Two sealed 6003 bearings (17 x 35 x 10) sit side by side on a wheel axle. Design the ring that keeps their outer rings apart.

Between the inner rings is a sleeve 21 in diameter and 8 +-0.05 long, which may lie 0.1 off the axle's centre. The fitter presses both bearings onto the axle by their inner rings, with your ring already loose round the sleeve. The press gives up to 5 kN, and none of it may pass through the balls. The finished stack then slides by hand into a 35 H7 bore with a 0.5 mm chamfer at its mouth.

The bearings' outer rings have a flat face from 31 to 35 in diameter; inside that are seals and turning parts. The sleeve turns with the axle and your ring stands still. Wheel side loads go to a shoulder and a circlip, not through this part. 240 a year.

If this ring were longer than the sleeve, the end of the press stroke would go through the balls. I make it 7.8 +-0.1 long, so it stays at least 0.05 short of the sleeve even with both at their limits.

Outside the bore nothing centres it but the sleeve, so it has an inner web bored 21.8. It can then lie 0.5 off centre at most. At 34.8 outside it stands 0.4 beyond the bearings, and its 0.5 chamfers and the bore's lead it in. Once home, the web still runs at least 0.2 clear of the turning sleeve.

Each end is recessed to 32 diameter, 1.5 deep, to keep it on the outer rings' flat faces. Recesses of 31, where those faces begin, would fall short: when the ring lies off centre, its rim would reach up to 0.5 over a seal on the way in, and 0.1 once home. At 32 the rim keeps to the flat faces, and its own flat is still 0.9 wide. It is turned from free-cutting steel: outside and bore in one chucking, then the back is faced to length and recessed.

The part in CadQuery (millimetres):

```python
"""Outer spacer. Its web centres it on the sleeve on the way into the bore; the recesses clear the bearings' seals and inner rings."""

import cadquery as cq

BEARING_D = 35
SPACER_L = 8
RELIEF_D = 31
COLLAR_D = 21
SPACER_FLOAT, SPACER_RECESS = 0.2, 1.5  # the outer spacer is the shorter one, so the press stops on the inner rings alone
OUTER_SPACER_D, OUTER_SPACER_BORE, OUTER_SPACER_L = BEARING_D - 0.2, COLLAR_D + 0.8, SPACER_L - SPACER_FLOAT
SPACER_RECESS_D = RELIEF_D + 1  # keeps the rim off the seals while the spacer lies 0.5 off centre

spacer = (
    cq.Workplane("XY")
    .circle(OUTER_SPACER_D / 2)
    .extrude(OUTER_SPACER_L)
    .edges("%CIRCLE")
    .chamfer(0.5)
    .faces(">Z")
    .workplane()
    .cboreHole(OUTER_SPACER_BORE, SPACER_RECESS_D, SPACER_RECESS)
    .faces("<Z")
    .workplane()
    .circle(SPACER_RECESS_D / 2)
    .cutBlind(-SPACER_RECESS)
)

result = spacer
```
